A prosthetic thumb swings across the palm by motor and is also set by hand about a second hinge. This part carries that hinge and swings with the motor.

Datum: swing axis X; y points out toward the thumb.

- Motor end: a nylon horn from x = 46.6 to 49.2, 7 mm round with one arm reaching 8.3 mm toward y, held by an M2 screw from the +X side. Stall torque 0.16 N m.
- Far end: a fixed lug from x = 68.5 holds a 5 mm steel pin on the axis.
- The hand-set hinge runs along z through x = 65, y = 23. The thumb's hub is a 16 mm disc from z = -4 to 3, with a 6.3 mm bore. A lug on it reaches 10 mm radius and spans 184°.
- The hinge must stop after 40° of movement.
- Friction holds the thumb: springs under a separate cap at z = 3.6 press the hub with 145 N. On the hinge's axis the cap has a 6.3 mm recess up to z = 4.8.
- Pinch load: 2 N at the thumb's pad, 45 mm from the swing axis.
- Make 40 a year.

The bracket is an arm between two crossed axes. I sinter it in PA12 as one piece, since it has pockets from three sides.

An 11 mm barrel lies on the swing axis. The horn sinks into one end, with 1.9 mm of wall round its 7 mm disc, but only 1.1 mm over the horn's arm, in the corner where the barrel meets the bracket's upper face; the other end is reamed to 5.1 mm for the pin. With a support at each end, the servo's shaft doesn't carry the pinch alone. The horn's screw is reached through the pin's bore before the pin goes in.

The hub turns on a 6 mm boss over a 3 mm floor. The cap is held by one screw in this boss, in line with the springs' 145 N, and by three round the rim. The rim's wall is left over 136° only. The thumb's lug needs 184° of the remaining 224°, so the wall's ends stop it after 40°. The arm has a 7 × 8 mm window.

The part in OpenSCAD (millimetres):

```openscad
// Thumb bracket.

$fn = 96;
eps = 0.01;

GAP = 0.3;  // between pieces that pass each other
SEAT = 0.1;  // between pieces that are screwed together
PIVOT = 5;  // wrist and thumb pivots
FREE = 0.1;  // reamed bores, on the pin's diameter
PILOT = 1.6;  // 2 mm tapping screws
CLEAR = 2.3;
HEAD = 4;
LEAD_IN = 0.3;
SPRING_BACK = 0.01;  // nylon closes a little behind the reamer
HORN_Z = [0.6, 3.2];
HORN_D = 7;
HORN_L = 7;
HORN_SEAT = 4.6;
THUMB_SERVO_X = 46;
HUB_AT = [65, 23];
HUB_DISC_R = 8;
HUB_CHEEK_R = 10;
HUB_BOSS = 6;
HUB_SEAT_Z = 4.8;
HUB_Z = [-7, -4, 3.6, 6.4];
HUB_SCREW_R = 11;
HUB_SCREWS = [197, 250, 303];
HUB_WALL = [182, 318];
BARREL_D = 11;
LUG_X = [68.5, 74.2];
BRACKET_WINDOW = [51, 58, 7, 15];

x0 = THUMB_SERVO_X + HORN_Z[0];
x1 = LUG_X[0] - GAP;

function polar(r, angle, about = [0, 0]) = about + r * [cos(angle), sin(angle)];

module disc(centre, r) {
    translate(centre) circle(r);
}

module panel(x0, x1, y0, y1, r) {
    translate([x0, y0]) offset(r) offset(delta = -r) square([x1 - x0, y1 - y0]);
}

module fan(centre, r, start, end) {
    steps = 112;
    polygon(concat([centre], [for (i = [0:steps]) polar(r, start + (end - start) * i / steps, centre)]));
}

// Extrudes a sketch of (x, y).
module upright(z0, z1) {
    translate([0, 0, z0]) linear_extrude(z1 - z0) children();
}

// Extrudes a sketch of (y, z).
module along(x0, x1) {
    translate([x0, 0, 0]) rotate([90, 0, 90]) linear_extrude(x1 - x0) children();
}

module pilot_hole(at, z, length) {
    upright(z - length - 0.7, z) disc(at, PILOT / 2);
}

// A bore along X with a lead-in at each mouth; it opens at x1.
module bore(diameter, x0, x1) {
    r = (diameter - SPRING_BACK) / 2;
    rotate([90, 0, 90]) rotate_extrude() polygon([
        [0, x0], [r + LEAD_IN, x0], [r, x0 + LEAD_IN],
        [r, x1 - LEAD_IN], [r + LEAD_IN, x1], [r + LEAD_IN, x1 + eps], [0, x1 + eps]
    ]);
}

module horn_outline(grow = 0) {
    hull() {
        circle(HORN_D / 2 + grow);
        translate([HORN_L, 0]) circle(1.3 + grow);
    }
}

module hub_outline() {
    disc(HUB_AT, HUB_CHEEK_R);
    hull() {
        for (a = HUB_SCREWS) disc(polar(HUB_SCREW_R, a, HUB_AT), 2.9);
        disc(HUB_AT, 3);
    }
}

module plate() {
    chamfer = 3;
    difference() {
        upright(HUB_Z[0], HUB_Z[2])
            polygon([[x0, 0], [x1, 0], [x1, 6.5], [73.5, 12], HUB_AT, [54, 23], [x0, 17]]);
        along(x0 - 1, x1 + 1) translate([0, HUB_Z[0]])
            polygon([[-1, -1], [chamfer + 1, -1], [-1, chamfer + 1]]);
    }
}

module hub_boss() {
    translate(HUB_AT) hull() {
        upright(HUB_Z[1] - eps, HUB_SEAT_Z - 0.5) circle(d = HUB_BOSS);
        translate([0, 0, HUB_SEAT_Z - 0.5]) cylinder(d1 = HUB_BOSS, d2 = HUB_BOSS - 1, h = 0.5);
    }
}

difference() {
    union() {
        difference() {
            union() {
                plate();
                upright(HUB_Z[0], HUB_Z[2]) hub_outline();
                along(x0, x1) circle(d = BARREL_D);
            }
            upright(HUB_Z[0] - eps, HUB_Z[2] + eps)
                panel(BRACKET_WINDOW[0], BRACKET_WINDOW[1], BRACKET_WINDOW[2], BRACKET_WINDOW[3], 1);
            // The thumb's room; the ends of the wall that is left are its stops
            upright(HUB_Z[1], 10) {
                disc(HUB_AT, HUB_DISC_R + GAP);
                fan(HUB_AT, 20, HUB_WALL[1] - 360, HUB_WALL[0]);
            }
        }
        hub_boss();
    }

    // Servo horn and its screw
    along(x0 - eps, THUMB_SERVO_X + HORN_Z[1]) horn_outline(SEAT);
    translate([THUMB_SERVO_X + HORN_SEAT, 0, 0]) {
        along(-3, eps) circle(d = CLEAR);
        along(0, 30) circle(d = HEAD + 2 * GAP);
    }

    bore(PIVOT + FREE, LUG_X[0] - 8, x1);

    for (a = HUB_SCREWS) pilot_hole(polar(HUB_SCREW_R, a, HUB_AT), HUB_Z[3], 14);
    pilot_hole(HUB_AT, HUB_Z[3] + 0.4, 10);
}
```
